Through the hollow centre of a robot's elbow joint runs a lining that turns with the output, protects a 4.5 mm cable and drives the output encoder. From the shoulder it seats on: a 20.06 mm bore in the output flange holds it from 0 to 5 mm, a 20 mm lip seal runs on it between 6 and 10 mm, the encoder's press-on ring sits at 107.5 to 110.5 mm, and a 20 mm bore ball bearing carries its tail from 111 to 115 mm. Around it a motor shaft with a 23 mm bore spins at about 3,600 rpm, taking the seal with it, and beyond the tail the cable leaves through a fixed guide of 16 mm bore, which the lining must not undercut. Yearly need: 150.

Seal, encoder and bearing all want the same 20 mm, so the part is one plain cylinder, ground in a single setting to 19.99 mm. That keeps the encoder ring true to the bearing.

It is sawn 115 mm long, from the flange's shoulder to the bearing's far face. The 18 mm bore leaves a wall of 1 mm and is 2 mm wider than the guide, so the cable rests on the still guide and not on the turning edge. Outside, 1.5 mm stays free to the motor shaft.

The seal rubs at π × 0.02 × 60 = 3.8 m/s, which would wear a groove in bare stainless 304. The tube is therefore hard chromed where the seal runs. Both ends are chamfered 0.3 mm to start the encoder ring and bearing.

The part in CadQuery (millimetres):

```python
"""Medium cable tube."""

import cadquery as cq

REAR_PLATE_T = 7

# conduit
WALL = 1
STOP = 1
BEARING_W = 4
PLAY = 0.01

# carrier
ROOM = 9

# medium joint
TUBE = 20
GEAR_L = 34
PLATE = 6
JOINT_WALL = 8
STATOR_L = 28
BRAKE_L = 16

floor_z = GEAR_L + JOINT_WALL
sleeve_z = floor_z + STATOR_L + 4
brake_z = sleeve_z + REAR_PLATE_T
encoder_z = brake_z + BRAKE_L
lid_z = encoder_z + ROOM
tube_l = PLATE - STOP + lid_z + BEARING_W


def plain_ring(inner, outer, height, edge=0.3):
    return (
        cq.Workplane("XY")
        .circle(outer / 2)
        .circle(inner / 2)
        .extrude(height)
        .edges("%CIRCLE")
        .chamfer(edge)
    )


result = plain_ring(TUBE - 2 * WALL, TUBE - PLAY, tube_l)
```
